We set gear backlash by swinging a 380 kg drive a millimetre on its pads. I need the fixed block that the setting screws work from, one for each drive, 60 a year.

It stands on a flange, which has two M8 threads, 22 mm deep and 40 apart. Their line is parallel to the side face of the drive's sole and 19.5 mm from it. Heights are from the flange. The sole has an M12 thread in that face at 20 mm, midway between the M8 threads. A steel stop, flush with the face, rises from 35 to 85 mm. The drive must be pushed as well as pulled, finely, and then locked. Allow 1 kN either way. All screws are worked from above or from the side away from the drive.

Pushing and pulling need two screws, one above the other, so the block is tall: 25 x 60 x 72 mm, sawn from S235 flat bar. It stands 7 mm clear of the sole, room for the swing.

At 20 mm up, a 13.5 mm clearance hole lets an M12 screw pass into the sole's thread; a nut on the block's outer face draws the drive back. At 55 mm up, the block itself is tapped M12. A screw there pushes on the stop, with 25 mm of thread, about twice its diameter.

Two 9 mm holes, 40 apart, run down through the full height for long M8 screws, one on each side of the M12 pair. A 1 kN push at 55 mm tips the block about its edge, 12.5 mm from the screw line. That asks 4.4 kN of the two M8 screws together.

The part in build123d (millimetres):

```python
"""Mesh adjuster."""

from build123d import *

CLEAR = {4: 4.5, 5: 5.5, 6: 6.6, 8: 9, 10: 11, 12: 13.5, 16: 17.5, 20: 22}  # ISO 273 medium
DECK_TOP, DECK_T = 580, 25
DECK_Z = DECK_TOP - DECK_T
SLEW_H = 63
SEAT_T = 9.5
FLANGE_TOP = DECK_Z - SLEW_H - 2 * SEAT_T
SOLE_T, SOLE_PAD = 30, (50, 50, 5)
SOLE_Z = FLANGE_TOP + SOLE_PAD[2]
ADJUSTER = (25, 60, 72)
ADJUSTER_HOLES = 20
PULL_Z = SOLE_Z + SOLE_T / 2
PUSH_Z = 528
UP = (Align.CENTER, Align.CENTER, Align.MIN)

with BuildPart() as p:
    Box(*ADJUSTER, align=UP)
    with Locations((0, -ADJUSTER_HOLES), (0, ADJUSTER_HOLES)):
        Hole(CLEAR[8] / 2)
    for z, d in ((PULL_Z, CLEAR[12]), (PUSH_Z, 12)):
        with Locations(Plane((0, 0, z - FLANGE_TOP), z_dir=(1, 0, 0))):
            Hole(d / 2)

result = p.part
```
